In a pneumatic cylinder for 17.2 bar, this part guides the piston and holds the air. The piston and its seals suit a 50.8 mm bore; the piston is 28.575 mm long and must travel 679.45 mm. At each end a steel block enters the bore with a 50.7 mm pilot, 5.556 mm long, on whose end the piston stops; the pilot's O-ring groove starts 1.6 mm from the seat. Tie rods press the ends together with 50 kN, rising to about 60 kN at 74 °C. Measured from the rear end, a steel block with a 55.81 mm bore surrounds the part at 633 mm. The yearly need is 300, and low mass matters.

The length follows from the travel, the piston and two pilots: 679.45 + 28.575 + 2 × 5.556 = 719.14 mm.

I choose drawn 6063-T6 tube with its bore finished by the mill, so the shop only faces and chamfers the ends on a lathe. Aluminium keeps the mass down.

The wall is 2.38 mm, for an outside of 55.56 mm. Air needs far less: 18 MPa of hoop stress. The ends are the hard place. They carry 154 MPa cold and about 184 MPa at 74 °C, close to the 190 MPa yield, so the hot case needs a test. A 1.59 mm wall would see 264 MPa even cold, and a 3.18 mm wall wouldn't pass through the surrounding block.

Each mouth has a 20° chamfer, 1.2 mm long, that leads the piston's seals in and ends before the O-ring groove.

The part in CadQuery (millimetres):

```python
"""Barrel."""

from math import radians, tan
import cadquery as cq

IN = 25.4
BORE = 2 * IN
STROKE = 26.75 * IN
SEAL_LEAD = 20  # degrees of a chamfer that a lip seal passes
PILOT_H = 7 / 32 * IN
TUBE_WALL = 3 / 32 * IN  # leaves the surrounding steel block 1.2 between its bore and the threads that it has for the tie rods
TUBE_OD = BORE + 2 * TUBE_WALL
PISTON_L = 1.125 * IN
BARREL_L = STROKE + PISTON_L + 2 * PILOT_H
TUBE_LEAD_L = 1.2
LEAD_SLOPE = tan(radians(SEAL_LEAD))

mouth = BORE + 2 * TUBE_LEAD_L * LEAD_SLOPE

result = (
    cq.Workplane("XZ")
    .polyline(
        [
            (mouth / 2, 0),
            (TUBE_OD / 2, 0),
            (TUBE_OD / 2, BARREL_L),
            (mouth / 2, BARREL_L),
            (BORE / 2, BARREL_L - TUBE_LEAD_L),
            (BORE / 2, TUBE_LEAD_L),
        ]
    )
    .close()
    .revolve(360, (0, 0, 0), (0, 1, 0))
)
```
